Please design the floor of a small round wooden planter. It carries the soil and lets spare water out.

Heights are from the ground, radii from the planter's upright axis. The floor is held by a ring of cedar staves, which are pushed inward onto its edge one at a time. Their inner face has a radius of 63.5 mm at the ground and leans outward by 8 degrees. A round-bottomed groove runs round it, 6.35 mm wide. Its flat lower ledge is 24 mm up and starts at a radius of 66.9 mm; the groove is deepest at a radius of 72.4 mm.

The load is 150 N, spread over the top. The floor will be soaked and dried for years, and must never push the staves apart. The planter stands on flat ground, which mustn't block the outlet; keep at least 10 mm free below. We need 20,000 a year.

Cedar moves with the staves and stands the wet. A single quarter-sawn board grows about 1.6% across its grain when soaked, which is 1.1 mm a side here. The disc is therefore 141.5 mm across, which leaves about 1.4 mm of room in the groove's rounded bottom, and its lower body clears the leaning wall by 1.5 mm.

Only a 6 mm tongue at the top enters the groove. It reaches 3.8 mm past the lip of the ledge, and 2 mm bevels on both edges lead it in as the staves close.

The body is 15 mm thick. As a beam held at two sides, across the grain, it sees 0.6 MPa beside the drain; 6 mm throughout would see over 3 MPa and could split. The underside ends up 15 mm above the ground, so the central 16 mm drain stays open.

Everything is routed from the underside in one set-up. The top lies on the table, so the tongue's thickness doesn't depend on the board's.

The model, in CadQuery:

```python
"""Floor. z = 0 is its underside, 15 mm above the ground."""

from math import cos, radians, sqrt, tan
import cadquery as cq

RIM_D = 200
HEIGHT = 184
LEAN = 8  # of the wall, from upright
WALL = 10.5
CROZE_W = 6.35  # the round-bottomed groove that carries the floor, a stock cutter wide
CROZE_DEPTH = 5.5  # from the lip of its ledge
FLOOR_Z = 15  # raised, so that the ground can't block the drain
FLOOR_T = 15  # puts the underside of the tongue on the ledge, 24 mm above the ground
TONGUE_T = 6
BEVEL = 2  # both edges of the tongue, to lead it into the croze
SWELL = 1.5  # room all round at tongue and shoulder, for 2.1% of swelling; soaked, the board grows 1.6%
DRAIN_D = 16
SLOPE = tan(radians(LEAN))
FOOT_R = RIM_D / 2 - HEIGHT * SLOPE
HOLLOW_R = FOOT_R - WALL / cos(radians(LEAN))  # inside of the wall, at the ground
CROZE_Z = FLOOR_Z + FLOOR_T - TONGUE_T
CROZE_R = HOLLOW_R + CROZE_Z * SLOPE + CROZE_DEPTH
TONGUE_R = CROZE_R - CROZE_W / 2 + sqrt((CROZE_W / 2) ** 2 - (TONGUE_T / 2 - BEVEL) ** 2) - SWELL
SHOULDER_R = HOLLOW_R + FLOOR_Z * SLOPE - SWELL

# The tongue lies on the ledge of the croze; the grain runs along x
tongue = (
    cq.Workplane("XY")
    .workplane(offset=FLOOR_T)
    .circle(TONGUE_R)
    .extrude(-TONGUE_T)
    .edges("%CIRCLE")
    .chamfer(BEVEL)
)

floor = (
    cq.Workplane("XY")
    .circle(SHOULDER_R)
    .extrude(FLOOR_T)
    .union(tongue)
    .faces(">Z")
    .workplane(origin=(0, 0, 0))
    .hole(DRAIN_D)
)

result = floor
```
